This part holds the seat, stem and bearings of a DN125 wafer butterfly valve between pipe flanges 56 mm apart. Datum: pipe axis, z up the stem.

- Flange bolts straddling the stem: eight M16 on 210 mm, or 3/4 in on 215.9 mm. They carry the valve.
- Seat cartridge: 156.1 ±0.03 mm outside, pressed in.
- Bearings: 22.29 mm outside, z ±79 to ±98, both pressed in downwards. The 19 mm stem ends at z -101.
- Gland bushes: 25.1 mm outside, z 150.5 to 162.5 and 167.5 to 179.5, with an O-ring 26 mm outside between them.
- Circlip DIN 472 30 × 1.2, underside at z 183.2.
- Top face at z 190: ISO 5211 F07, 55 mm spigot, plus two M8 bolts on the same 70 mm circle, across the pipe.

Loads: 24 bar inside, 18.8 kN along the pipe shared by the bearings, 60 N m at the top. Lowest point z -150. Outdoors, -20 to 120 °C; 3,000 a year.

Cast iron, sand cast and parted at mid-length, gives ring, neck and ears in one piece with 2° of draft. The faces, pocket, top flange and stem bore are machined, and the rest is painted.

The ring is 175 mm outside. Near the faces about 8.5 mm of wall remains round the 156 mm pocket, so 24 bar gives 2.4 × 156 / 17 = 22 MPa. Four ears on a 15 mm web carry slots 21 × 28 mm, long way radial, which take both bolt sizes. The other four bolts pass outside the ring.

The stem bore steps down from the top: 30 mm with the circlip's groove, 25 mm for the gland, 23 mm in the neck so that the upper bearing slides through, 22.23 mm for both bearings, then a shoulder and a blind 20 mm end, which needs no seal. The gland's mouth narrows from 27 to 25 mm over 3 mm, which squeezes the O-ring gently.

CAD program (FreeCAD, mm):

```python
"""Body."""

import FreeCAD as App
import Part
from FreeCAD import Vector
from math import acos, asin, atan2, cos, degrees, radians, sin, sqrt, tan

FACE_TO_FACE = 56  # EN 558 series 20
TOP, BOTTOM = 190, 130  # from the pipe's axis; a short neck
RING_D, BAND_D, POCKET_D = 175, 183, 156
BOLT_CIRCLE, BOLT_COUNT = 210, 8  # EN 1092 PN16 pipe flange, M16 bolts
SLOT_L, SLOT_W, EAR_R, EAR_OUT, EAR_BLEND, WEB_END = 28, 21, 23, 107, 10, 119
NECK_D, BOSS_D, BOSS_CHAMFER, FLANGE_D, FLANGE_T = 43, 38, 5, 90, 15
BODY_PADS = [(48, 47, 113), (26, 41, -118)]  # on neck and boss: width, thickness, end
SIDE_PAD_R, SIDE_PAD_ANGLE = 93.5, 34
MOUNT_CIRCLE, MOUNT_HOLE, RECESS_D, RECESS_H = 70, 9, 55, 3  # ISO 5211 F07
WEB_T, COLLAR_D, POCKET_LEAD = 15, 52, 1
GLAND_BORE, NECK_BORE, BEARING_SEAT, SUMP_BORE, BORE_END, BORE_LEAD = 25, 23, 22.23, 20, 104, 1  # the stem bore's steps from the top
DRAFT = 2
BLEND = 3
EDGE = 2
STOCK, FLANGE_STOCK, FLANGE_SLOPE, DRILL_POINT = 2.5, 2, 5, 118
BEARING_L = 19.05
BUSH_L = 12
O_RING_ROOM = 5
GLAND_LEAD = 3
GROOVE_W = 1.3
CLIP_MARGIN = 2.5
END_PLAY = 0.2
CLIP_BORE = 30
BORE_GROOVE_D = 31.4
THRUST_T = 2
BEARING_Z = POCKET_D / 2 + BORE_LEAD
BORE_GROOVE_DEPTH = RECESS_H + CLIP_MARGIN + GROOVE_W  # depths under the top flange, to the lower flank
STEM_GROOVE_DEPTH = BORE_GROOVE_DEPTH + END_PLAY + THRUST_T + GROOVE_W
GLAND_TOP = STEM_GROOVE_DEPTH + END_PLAY
GLAND_DEPTH = GLAND_TOP + 2 * BUSH_L + O_RING_ROOM
STEM_BORES = [(GLAND_BORE, TOP - GLAND_DEPTH), (NECK_BORE, BEARING_Z + BEARING_L), (BEARING_SEAT, -BEARING_Z - BEARING_L), (SUMP_BORE, -BORE_END)]  # diameter, z of its end
EAR_ANGLES = [side + way * 180 / BOLT_COUNT for side in (90, 270) for way in (-1, 1)]
FLANGE_HOLES = [(2, 0), (4, 45)]  # count, first angle: for the two M8 bolts across the pipe, then the four holes of ISO 5211
PIPE_AXIS, STEM_AXIS = Vector(0, 1, 0), Vector(0, 0, 1)


def mirrored(points):
    """A half section followed by its mirror image about y = 0."""
    return [Vector(x, y, 0) for x, y in points + [(x, -y) for x, y in reversed(points) if y]]


def revolved(points, axis):
    """The section with these corners, turned about an axis through the origin."""
    return Part.Face(Part.makePolygon(points + points[:1])).revolve(Vector(0, 0, 0), axis, 360)


def polar(radius, angle, centre=(0, 0)):
    return centre[0] + radius * cos(radians(angle)), centre[1] + radius * sin(radians(angle))


def direction(start, end):
    return degrees(atan2(end[1] - start[1], end[0] - start[0]))


def web_arcs():
    """The web's arcs, anticlockwise: centre, radius (negative if hollow), outward direction at start and end."""
    band, pad, side, ear_angle = BAND_D / 2, SIDE_PAD_R - EAR_BLEND, SIDE_PAD_ANGLE / 2, EAR_ANGLES[0]
    reach = band + EAR_BLEND
    # Blend from side pad to band
    pad_end = polar(pad, side)
    pad_angle = side + degrees(acos((pad**2 + reach**2 - (2 * EAR_BLEND)**2) / (2 * pad * reach)))
    pad_blend = polar(reach, pad_angle)
    pad_touch = direction(pad_end, pad_blend)
    # Blends from band to ear and from ear to the web's flat end
    ear = polar(EAR_OUT, ear_angle)
    foot_angle = ear_angle - degrees(asin((EAR_R + EAR_BLEND) / reach))
    end_z = WEB_END + EAR_BLEND
    end_blend = (ear[0] - sqrt((EAR_R + EAR_BLEND)**2 - (end_z - ear[1])**2), end_z)
    end_touch = direction(ear, end_blend)
    quarter = [
        (pad_end, EAR_BLEND, side, pad_touch),
        (pad_blend, -EAR_BLEND, pad_touch, pad_angle),
        ((0, 0), band, pad_angle, foot_angle),
        (polar(reach, foot_angle), -EAR_BLEND, foot_angle, ear_angle - 90),
        (ear, EAR_R, ear_angle - 90, end_touch),
        (end_blend, -EAR_BLEND, end_touch, 90),
    ]
    half = [((0, 0), SIDE_PAD_R, -side, side)] + quarter
    half += [((-x, z), r, 180 - end, 180 - start) for (x, z), r, start, end in reversed(quarter)]
    return half + [((-x, -z), r, start + 180, end + 180) for (x, z), r, start, end in half]


def pad_arcs(width, end):
    """The corners of a flat pad that runs from the pipe's axis to its end."""
    radius = 2 * BLEND
    x, z = width / 2 - radius, abs(end) / 2 - radius
    corners = [(x, z), (-x, z), (-x, -z), (x, -z)]
    return [((x, end / 2 + z), radius, 90 * i, 90 * i + 90) for i, (x, z) in enumerate(corners)]


def slot_arcs(angle):
    """The two ends of a bolt slot."""
    inner, outer = [polar(BOLT_CIRCLE / 2 + way * (SLOT_L - SLOT_W) / 2, angle) for way in (-1, 1)]
    return [(outer, SLOT_W / 2, angle - 90, angle + 90), (inner, SLOT_W / 2, angle + 90, angle + 270)]


def arc_outline(arcs, height, inset):
    """The outline along the arcs at a height over the parting plane, drawn in by inset."""

    def point(centre, radius, angle):
        x, z = polar(radius - inset, angle, centre)
        return Vector(x, -height, z)

    centre, radius, _, end = arcs[-1]
    last = point(centre, radius, end)
    edges = []
    for centre, radius, start, end in arcs:
        first, middle, final = [point(centre, radius, angle) for angle in (start, (start + end) / 2, end)]
        if last.distanceToPoint(first) > 0.01:
            edges.append(Part.LineSegment(last, first).toShape())
        edges.append(Part.Arc(first, middle, final).toShape())
        last = final
    return Part.Wire(edges)


def drafted(arcs, height, draft, rounding=0):
    """A solid that reaches the height on both sides of the parting plane, with its outer edges rounded."""
    outlines = [arc_outline(arcs, 0, 0), arc_outline(arcs, height, height * tan(radians(draft)))]
    half = Part.makeLoft(outlines, True, True)
    if rounding:
        outer = min(half.Faces, key=lambda face: face.CenterOfMass.y)
        half = half.makeFillet(rounding, outer.Edges)
    return half.fuse(half.mirror(Vector(0, 0, 0), Vector(0, 1, 0)))


def shared_edges(shape, one, other):
    """The edges of a shape in which the surfaces of two bodies meet."""
    shells = [one.Shells[0], other.Shells[0]]
    edges = []
    for edge in shape.Edges:
        middle = Part.Vertex(edge.valueAt((edge.FirstParameter + edge.LastParameter) / 2))
        if all(middle.distToShape(shell)[0] < 0.001 for shell in shells):
            edges.append(edge)
    return edges


def body_casting():
    """The body as it leaves the sand, parted at y = 0, with stock on what is machined."""
    half, slope = FACE_TO_FACE / 2 + STOCK, tan(radians(FLANGE_SLOPE))
    under, over, tip = TOP - FLANGE_T - FLANGE_STOCK, TOP + FLANGE_STOCK, BOSS_D / 2 - BOSS_CHAMFER
    # Four ears and two side pads on a band round the ring
    web = drafted(web_arcs(), WEB_T / 2, DRAFT, EDGE)
    # Bottom boss, neck and top flange, with their flat pads
    neck_top = under - (FLANGE_D - NECK_D) / 2 * slope
    section = [(0, -BOTTOM), (tip, tip * slope - BOTTOM), (BOSS_D / 2, tip * slope + BOSS_CHAMFER - BOTTOM), (BOSS_D / 2, 0),
               (NECK_D / 2, 0), (NECK_D / 2, neck_top), (FLANGE_D / 2, under),
               (FLANGE_D / 2, over), (0, over + FLANGE_D / 2 * slope)]
    column = revolved([Vector(0, y, z) for y, z in section], STEM_AXIS)
    column = column.makeFillet(
        BLEND, [edge for edge in column.Edges if all(abs(v.Z - neck_top) < 0.001 for v in edge.Vertexes)]
    )
    for width, thick, end in BODY_PADS:
        column = column.fuse(drafted(pad_arcs(width, end), thick / 2, DRAFT, BLEND))
    # The middle stays open until the ring fills it, so the blends run out there
    middle = revolved(mirrored([(0, -FACE_TO_FACE), (POCKET_D / 2, -FACE_TO_FACE)]), PIPE_AXIS)
    body = web.fuse(column).cut(middle)
    body = body.makeFillet(BLEND, shared_edges(body, web, column))
    # Ring
    ring = revolved(
        mirrored([(0, -half), (RING_D / 2 - half * tan(radians(DRAFT)), -half), (RING_D / 2, 0)]), PIPE_AXIS
    )
    ring = ring.makeFillet(
        BLEND, [edge for edge in ring.Edges if all(abs(abs(v.Y) - half) < 0.001 for v in edge.Vertexes)]
    )
    joined = body.fuse(ring)
    body = joined.makeFillet(EDGE, shared_edges(joined, body, ring))
    # Cast bore and bolt slots, widening toward both faces
    bore = POCKET_D / 2 - STOCK
    body = body.cut(
        revolved(mirrored([(0, -half), (bore, -half), (bore - half * tan(radians(DRAFT)), 0)]), PIPE_AXIS)
    )
    for angle in EAR_ANGLES:
        body = body.cut(drafted(slot_arcs(angle), half, -DRAFT))
    return body


body = body_casting()

# Faces and seat pocket
face, pocket = FACE_TO_FACE / 2, POCKET_D / 2
body = body.cut(
    revolved(
        mirrored([(0, -face - 2 * STOCK), (BAND_D / 2, -face - 2 * STOCK), (BAND_D / 2, -face),
                  (pocket + POCKET_LEAD, -face), (pocket, POCKET_LEAD - face)]),
        PIPE_AXIS,
    )
)

# Top flange, faced on both sides
body = body.cut(Part.makeCylinder(FLANGE_D, 3 * STOCK, Vector(0, 0, TOP)))
below = Vector(0, 0, TOP - FLANGE_T - 3 * STOCK)
body = body.cut(
    Part.makeCylinder(FLANGE_D, 3 * STOCK, below).cut(Part.makeCylinder(COLLAR_D / 2, 3 * STOCK, below))
)
body = body.cut(Part.makeCylinder(RECESS_D / 2, RECESS_H, Vector(0, 0, TOP - RECESS_H)))
for count, first_angle in FLANGE_HOLES:
    for i in range(count):
        x, y = polar(MOUNT_CIRCLE / 2, first_angle + i * 360 / count)
        body = body.cut(Part.makeCylinder(MOUNT_HOLE / 2, FLANGE_T, Vector(x, y, TOP - FLANGE_T)))

# Room for the stem's retainer, with its circlip groove
body = body.cut(Part.makeCylinder(CLIP_BORE / 2, GLAND_TOP, Vector(0, 0, TOP - GLAND_TOP)))
body = body.cut(Part.makeCylinder(BORE_GROOVE_D / 2, GROOVE_W, Vector(0, 0, TOP - BORE_GROOVE_DEPTH)))

# Blind stem bore: gland, neck, and two bush seats of which the lower ends in a shoulder
for d, end in STEM_BORES:
    point = d / 2 / tan(radians(DRILL_POINT / 2))
    section = [(0, end - point), (d / 2, end), (d / 2, TOP), (0, TOP)]
    body = body.cut(revolved([Vector(x, 0, z) for x, z in section], STEM_AXIS))

# Lead-ins for the O-ring and the lower bush
body = body.cut(
    Part.makeCone(GLAND_BORE / 2, GLAND_BORE / 2 + BORE_LEAD, GLAND_LEAD,
                  Vector(0, 0, TOP - GLAND_TOP - GLAND_LEAD))
)
lead = BEARING_SEAT / 2 + 2 * BORE_LEAD
body = body.cut(Part.makeCone(0, lead, lead, Vector(0, 0, BORE_LEAD - pocket - lead)))

result = body
Part.show(result)
```
